Needed 20,000 times a year, this pinion turns at up to 8,400 rpm on a fixed 2 mm hardened pin in a greased servo gearbox, and takes up to 79 mN·m from a wheel 1 mm thick with a 3.678 mm bore, which is fixed to its lower end. From z = 0 at that wheel's underside, it drives a 48-tooth wheel of module 0.3, 20° pressure angle and shift -0.3, at 9 mm centres and lying between z = 1.25 and 2.75. Above z = 3.0 another gear turns on the same pin, and a large gear 17.1 mm across turns about an axis 10.75 mm away, so its tips pass right over the pinion's edge.

Centres of 9 mm at module 0.3 leave 12 teeth, and a shift of +0.3 matches the wheel. The root is then 3.03 mm across, which leaves 0.5 mm of steel round the bore.

The pinion is turned from 16MnCr5, reamed, hobbed, carburised and ground. The teeth are cut over the whole length, then taken down to a 3.7 mm stub, 1 mm long. This presses into the wheel 0.022 mm tight, up to the shoulder that the full teeth form.

Above the stub the teeth run 1.95 mm, to z = 2.95. That covers the mating wheel and leaves 0.05 mm of end play under the next gear. The large gear's tips pass only 0.01 mm outside the pinion's tip circle, so the free ends of the teeth have a 0.5 mm chamfer, which trims the tips over the top 0.3 mm of the mesh. The 2.03 mm bore gives 0.03 mm on the pin for grease, and a little less where the wheel grips.

The model, in CadQuery:

```python
"""First pinion."""

import math
import cadquery as cq

MODULE, COUNT, SHIFT, THINNED = 0.3, 12, 0.3, 0.01
PRESSURE_ANGLE = 20
TIP_D = MODULE * (COUNT + 2 + 2 * SHIFT)

FACE_1 = 1
STUB_1 = 3.7
PINION_1_H = 1.95
PINION_1_EDGE = 0.5  # the first pinion's teeth are chamfered where they pass under the output gear's tips
GEAR_EDGE = 0.15
FAST_BORE = 2.03


def turned(points):
    """The solid that a list of (radius, z) makes about the z axis."""
    return cq.Workplane("XZ").polyline(points).close().revolve(360, (0, 0, 0), (0, 1, 0))


def involute():
    """Outline of a spur gear, with a tooth on +x."""
    angle = math.radians(PRESSURE_ANGLE)
    pitch, tip = MODULE * COUNT / 2, TIP_D / 2
    base, root = pitch * math.cos(angle), tip - 2.25 * MODULE
    foot = max(base, root + 0.15 * MODULE)
    radii = [foot + (tip - foot) * (k / 4) ** 1.5 for k in range(5)]

    def half(r):
        roll = math.acos(min(base / r, 1))
        thickness = MODULE * (math.pi / 2 + 2 * SHIFT * math.tan(angle)) - THINNED
        return thickness / (2 * pitch) + math.tan(angle) - angle - math.tan(roll) + roll

    def at(r, turn):
        return (r * math.cos(turn), r * math.sin(turn))

    outline = cq.Workplane("XY").moveTo(*at(foot, -half(foot)))
    for k in range(COUNT):
        middle, following = 2 * math.pi * k / COUNT, 2 * math.pi * (k + 1) / COUNT
        outline = (
            outline
            .spline([at(r, middle - half(r)) for r in radii[1:]], includeCurrent=True)
            .threePointArc(at(tip, middle), at(tip, middle + half(tip)))
            .spline([at(r, middle + half(r)) for r in radii[-2::-1]], includeCurrent=True)
            .threePointArc(at(root, (middle + following) / 2), at(foot, following - half(foot)))
        )
    return outline.close()


top = FACE_1 + PINION_1_H
stub_r = STUB_1 / 2
tip = TIP_D / 2
bore_r = FAST_BORE / 2

stub = turned([(stub_r - GEAR_EDGE, 0), (TIP_D, 0), (TIP_D, FACE_1), (stub_r, FACE_1), (stub_r, GEAR_EDGE)])
tooth_chamfer = turned([(tip - PINION_1_EDGE, top), (tip + PINION_1_EDGE, top), (tip + PINION_1_EDGE, top - 2 * PINION_1_EDGE)])
# A through bore with a lead-in at the end where its partner enters.
bore = turned([(0, 0), (bore_r + GEAR_EDGE, 0), (bore_r, GEAR_EDGE), (bore_r, top), (0, top)])

result = involute().extrude(top).cut(stub).cut(tooth_chamfer).cut(bore)
```
